Job: to reinforce one side plate of a grab tine where it strikes its end stops. One goes inside each of the tine's two sides. Datum: the pivot axis and the tine's middle plane; x outward, y up.

- Side plate: 9.5 thick, S355, inner face 43 from the middle plane. Its edge runs at R87.75 round the pivot and R55 round the rod pin at (170, 135), with an R35 hollow between.
- Stops: they bear on flats 38 mm either side of a radial line at 187°, from radius 91 outward to 126 at most. Up to 170 kN on both sides together, at every closing.
- A tube of Ø101.6 passes at the pivot, and a boss with a Ø70 neck at the rod pin. The boss is welded to this plate.
- The cylinder's eye, 50.8 wide, swings between the two plates.
- A cross strip comes within 83 mm of the pivot, below it.
- Quantity: 1,200 a year.

The side plates alone would meet the stop on 2 × 9.5 × 28 mm, at about 320 MPa, close to the yield of S355. With 15.88 mm more on each side it is about 120. That thickness also leaves 1.7 mm beside the cylinder's eye. The plate is laser cut from S355, and the boss hole is bored.

The heel is 76 wide and reaches radius 119. Its roots have R20, the largest that ends before the stop begins: the flat starts at radius 90.8 and the stop at 91.

The force must get from the heel to the rod pin, so the plate runs on round the tube, as a ring 13 mm wide at its narrowest, and up to the boss. For 40° each side of the heel it is flush with the side plate. Beyond that it draws in to 6 mm or more inside the edge, which leaves a ledge for the seam. The boss hole is Ø70.2, a close fit for welding.

CAD program (build123d, mm):

```python
"""Heel plate. The origin is on the pivot axis, but z = 0 is a face of the plate, not the tine's middle plane: the two plates lie from 27.12 to 43 either side of that plane."""

from math import acos, atan2, cos, degrees, radians, sin, sqrt
from build123d import *

ROD_PIN = Vector(170, 135)  # from the pivot, like all places on a tine
WELD_GAP = 0.1
CUT_PLAY = 0.5
BOSS_ROUND = 55
NOTCH_ROUND = 35
BELLY_PROUD = 6
BELLY_CENTRE, BELLY_R, BELLY_SLOPE = Vector(360, -180), 208, 22
HEEL_W, HEEL_R, HEEL_ANGLE, HEEL_ROUND = 76, 119, 187, 20
HEEL_T, HEEL_RING_R, HEEL_WAIST_R = 15.88, 64, 150  # a plate inside each side doubles it from the heel to the rod boss
HEEL_FLUSH, HEEL_LEDGE = 40, 6  # it is flush so many degrees each side of the heel, and elsewhere leaves a ledge for its seam
TUBE_D = 101.6
BOSS_NECK = 70
BOSS_BORE = BOSS_NECK + 2 * WELD_GAP
BELLY_OFF = BELLY_CENTRE.X * sin(radians(BELLY_SLOPE)) - BELLY_CENTRE.Y * cos(radians(BELLY_SLOPE)) - BELLY_R
ROOT_R = BELLY_OFF - BELLY_PROUD
UP = Vector(0, 0, 1)


def polar(r, angle, z=0):
    return Vector(r * cos(radians(angle)), r * sin(radians(angle)), z)


def tangent_angle(point, r, side):
    """Where a line from point touches a circle about the origin, as an angle."""
    return degrees(atan2(point.Y, point.X) + side * acos(r / point.length))


NOTCH = Vector(ROD_PIN.X - sqrt((BOSS_ROUND + NOTCH_ROUND) ** 2 - (ROD_PIN.Y - ROOT_R - NOTCH_ROUND) ** 2), ROOT_R + NOTCH_ROUND)
HEEL_ROOT = sqrt(ROOT_R**2 - (HEEL_W / 2) ** 2)
HEEL = [Vector(r, side * HEEL_W / 2).rotate(Axis.Z, HEEL_ANGLE) for r, side in ((HEEL_ROOT, -1), (HEEL_R, -1), (HEEL_R, 1), (HEEL_ROOT, 1))]

top, eye, hollow = ROOT_R - HEEL_LEDGE, BOSS_ROUND - HEEL_LEDGE, NOTCH_ROUND + HEEL_LEDGE
upper, lower = (polar(ROOT_R, HEEL_ANGLE + side * HEEL_FLUSH) for side in (-1, 1))
chin, neck = polar(HEEL_RING_R, tangent_angle(lower, HEEL_RING_R, 1)), NOTCH + (ROD_PIN - NOTCH).normalized() * hollow
near, far = HEEL_RING_R + HEEL_WAIST_R, eye + HEEL_WAIST_R
waist = ROD_PIN.normalized().rotate(Axis.Z, -degrees(acos((near**2 + ROD_PIN.length**2 - far**2) / (2 * near * ROD_PIN.length)))) * near
hip, jaw = waist.normalized() * HEEL_RING_R, ROD_PIN + (waist - ROD_PIN).normalized() * eye
with BuildPart() as part:
    with BuildSketch() as sketch:
        with BuildLine():
            Polyline(*HEEL)
            RadiusArc(HEEL[-1], lower, -ROOT_R)
            Line(lower, chin)
            RadiusArc(chin, hip, -HEEL_RING_R)
            RadiusArc(hip, jaw, HEEL_WAIST_R)
            ThreePointArc(jaw, ROD_PIN + ROD_PIN.normalized() * eye, neck)
            RadiusArc(neck, (NOTCH.X, top), hollow)
            Line((NOTCH.X, top), (0, top))
            TangentArc((0, top), upper, tangent=(-1, 0))
            RadiusArc(upper, HEEL[0], -ROOT_R)
        make_face()
        fillet([sketch.vertices().sort_by_distance(corner)[0] for corner in (HEEL[0], HEEL[-1])], HEEL_ROUND)
    extrude(amount=HEEL_T, dir=UP)
    Hole((TUBE_D + CUT_PLAY) / 2)
    with Locations(ROD_PIN):
        Hole(BOSS_BORE / 2)

result = part.part
```
